Between a robot arm's elbow joint and its forearm tube, the structure must turn through a right angle and let three wires of up to 2.8 mm pass. Distances count from the joint's axis and its seam face. The joint is 116 mm across outside; its flange and reducer, 110 mm across, enter 7 mm below the seam, held by twelve M4 screws that enter 8 mm on a 102 mm circle and clocked by a 4 mm pin on it, seen from the joint 45° anticlockwise from the tube. With the arm straight, the zero mark on the joint's housing lies 90° clockwise from the tube, and needs its mate here. The tube is 82 mm across, runs square to the joint's axis 69 mm below the seam, begins 98 mm out, is bored 76 mm for 34 mm of its length, and has four countersunk M4 holes 16 mm from its end, at 45° to the joint's axis. The joint's peak torque is 217 N m, the arm is IP54, and 200 are built a year.

A hollow bend between two round faces of different size cannot be turned, and milling cannot reach round its inside. Sand casting in A356 with one core makes the passage directly; only the two ends are milled.

The outside tapers smoothly from 116 mm at the joint to 82 mm at the tube, so there is no step to hold spatter. The wall is 5 mm along the bend. It thins to about 3 mm round the joint's recess, and at the spigot's root on the inside of the bend.

At the tube end a spigot of 75.8 mm diameter and 32 mm length leaves 0.1 mm all round for adhesive. Its bore is 63 mm, so about 6 mm of wall takes the M4 threads. There 217 N m gives about 10 MPa, low for this alloy even in a casting. At the spigot's root, a wall of only 3 mm all round would give about 17 MPa, which is still low.

The joint end has a recess 7 mm deep, twelve blind M4 threads and a reamed hole for the pin. The opening inside the threads is kept wide so that wires sweep into the bend.

The part in FreeCAD (millimetres):

```python
"""Elbow."""

import math
import FreeCAD as App
import Part
from FreeCAD import Vector

PITCH = {2: 0.4, 2.5: 0.45, 3: 0.5, 4: 0.7, 5: 0.8, 6: 1, 8: 1.25, 10: 1.5, 12: 1.75}
SIDE_OFFSET = 159
PILOT = 2  # how far a reducer enters the next link
RING_SCREWS = 12
DOWEL_ANGLE = 45
DOWEL_IN = 6
MARK_D, MARK_DEEP, MARK_FROM = 2.5, 1, 5.5  # a dimple on each side of a seam: in line, they are the axis's zero
PRESS = 0.03  # a pressed dowel's hole is reamed so much under size


class SHOULDER:
    mid, reach = 92, 96


class ELBOW:
    d, mid = 116, 74
    flange_t, m, ring_screw = 5, 4, 35
    gear_d, gear_ring, ring_pcd = 110, 22, 102
    recess = flange_t + PILOT


class WRIST:
    mid, reach = 55, 59


class FORE_TUBE:
    d, wall, spigot, m = 82, 3, 32, 4


SPIGOT_WALL = 6.5
BOND = 0.2
TUBE_SCREW_ANGLES = (45, 135, 225, 315)
WRIST_L = WRIST.mid + WRIST.reach
ELBOW_DROP = SHOULDER.reach + SHOULDER.mid - ELBOW.mid + WRIST_L - SIDE_OFFSET
ELBOW_REACH, ELBOW_WALL = 98, 5
X, Y, Z = Vector(1, 0, 0), Vector(0, 1, 0), Vector(0, 0, 1)


def frame(origin, x, z):
    return App.Placement(origin, App.Rotation(x, z.cross(x), z, "ZXY"))


def ring(pcd, angles, z=0):
    """Points on a bolt circle: a count, or their angles."""
    angles = [360 * k / angles for k in range(angles)] if isinstance(angles, int) else angles
    return [Vector(pcd / 2 * math.cos(math.radians(a)), pcd / 2 * math.sin(math.radians(a)), z) for a in angles]


def radial(radius, angles, z):
    """Places on a cylinder about z, each with its own z pointing outward."""
    return [App.Placement(Vector(), App.Rotation(Z, a)) * frame(Vector(radius, 0, z), Z, X) for a in angles]


def turned(corners):
    """A turned piece; its corners are radius and height."""
    points = [Vector(r, 0, z) for r, z in corners]
    face = Part.Face(Part.makePolygon(points + points[:1]))
    return face.revolve(Vector(0, 0, 0), Z, 360)


def thread_depths(m, engaged):
    """Depth of the thread and of the tap drill for a screw that enters so far."""
    return round(engaged + 1.6 * PITCH[m], 1), round(engaged + 3.4 * PITCH[m], 1)


def tapped(m, engaged):
    """A blind tapped hole down from z = 0, with the drill's point."""
    thread, drill = thread_depths(m, engaged)
    core = (m - PITCH[m]) / 2
    return turned([(0, 0), (m / 2, 0), (m / 2, -thread), (core, -thread), (core, -drill), (0, -drill - 0.36 * core)])


def reamed(d, depth):
    """A blind dowel hole down from z = 0, with the drill's lead and point."""
    lead = d / 2 - 0.1
    return turned([(0, 0), (d / 2, 0), (d / 2, -depth), (lead, -depth), (lead, -depth - 1), (0, -depth - 1 - 0.36 * lead)])


def dimple():
    return turned([(0, 1), (MARK_D / 2, 1), (MARK_D / 2, 0.3 * MARK_D - MARK_DEEP), (0, -MARK_DEEP)])


def cut(shape, tool, places):
    return shape.cut([tool.transformed(place.toMatrix()) for place in places])


def ring_engaged(s):
    return s.ring_screw - s.gear_ring - s.flange_t


def driven_bore(s):
    """Cast opening inside the ring of threads that takes a reducer."""
    return s.ring_pcd - 2 * s.m - 4


def driven_depth(s):
    return s.recess + thread_depths(s.m, ring_engaged(s))[1] + 2.5


def driven_recess(s):
    """Corners of the seat for output flange and reducer, below z = 0."""
    r = s.gear_d / 2 + 0.02
    return [(0, 1), (r + 0.4, 1), (r + 0.4, 0), (r, -0.4), (r, -s.recess), (0, -s.recess)]


def clocking(s, z):
    """Where a joint's dowel stands."""
    return App.Placement(ring(s.ring_pcd, [DOWEL_ANGLE], z)[0], App.Rotation())


def driven_face(shape, s):
    """Cuts that seat, its threads and its dowel hole into the piece."""
    shape = shape.cut(turned(driven_recess(s)))
    shape = cut(shape, tapped(s.m, ring_engaged(s)), [App.Placement(p, App.Rotation()) for p in ring(s.ring_pcd, RING_SCREWS, -s.recess)])
    return cut(shape, reamed(s.m - PRESS, DOWEL_IN + 0.5), [clocking(s, -s.recess)])


def zero_mark(s, side, angle=90):
    """Beside a seam: on the housing (1) or on the link that it drives (-1)."""
    return radial(s.d / 2, [angle], side * MARK_FROM)[0]


def spigot_d(tube):
    return tube.d - 2 * tube.wall - BOND


def spigot_bore(tube):
    return tube.d - 2 * (tube.wall + SPIGOT_WALL)


def spigot_corners(tube):
    """A link tube's seat, above z = 0."""
    r = spigot_d(tube) / 2
    return [(0, 0), (r, 0), (r, tube.spigot - 1), (r - 1, tube.spigot), (0, tube.spigot)]


def spigot_holes(tube, place):
    return [place * p for p in radial(spigot_d(tube) / 2, TUBE_SCREW_ANGLES, tube.spigot / 2)]


def spigot_threads(shape, tube, place):
    depth = SPIGOT_WALL + 2
    hole = Part.makeCylinder(tube.m / 2, depth + 1, Vector(0, 0, -depth))
    return cut(shape, hole, spigot_holes(tube, place))


ELBOW_END = frame(Vector(ELBOW_REACH, 0, -ELBOW_DROP), Z, X)
ELBOW_MARK = zero_mark(ELBOW, -1, 270)


def elbow_bend(wall=0, first=0, last=90):
    """The forearm's tapering bend, lofted through circles that turn from the joint's face to the tube's."""
    sections = []
    for k in range(5):
        turn = math.radians(first + (last - first) * k / 4)
        inner, outer = [Vector(ELBOW_REACH - (ELBOW_REACH - side * ELBOW.d / 2) * math.cos(turn), 0, -(ELBOW_DROP - side * FORE_TUBE.d / 2) * math.sin(turn)) for side in (1, -1)]
        across = (inner - outer).normalize()
        section = Part.Wire(Part.makeCircle((inner - outer).Length / 2 - wall))
        section.Placement = frame((inner + outer) * 0.5, across, across.cross(Y))
        sections.append(section)
    return Part.makeLoft(sections, True, False, False, 8)


def elbow_room():
    depth = driven_depth(ELBOW)
    room = elbow_bend(ELBOW_WALL, 2, 87)
    room = room.cut(Part.makeBox(2 * ELBOW.d, 2 * ELBOW.d, depth + 5, Vector(-ELBOW.d, -ELBOW.d, -depth)))
    opening = Part.makeCylinder((driven_bore(ELBOW) - 4) / 2, depth + 7, Vector(0, 0, -depth - 6))
    bore = Part.makeCylinder(spigot_bore(FORE_TUBE) / 2, FORE_TUBE.spigot + 11, Vector(0, 0, -10))
    room = room.fuse(opening).removeSplitter()
    return room.fuse(bore.transformed(ELBOW_END.toMatrix())).removeSplitter()


spigot = turned(spigot_corners(FORE_TUBE)).transformed(ELBOW_END.toMatrix())
elbow = elbow_bend().fuse(spigot).removeSplitter()
elbow = elbow.cut(elbow_room())
elbow = driven_face(elbow, ELBOW)
elbow = cut(elbow, dimple(), [ELBOW_MARK])
elbow = spigot_threads(elbow, FORE_TUBE, ELBOW_END)

result = elbow.removeSplitter()
Part.show(result)
```
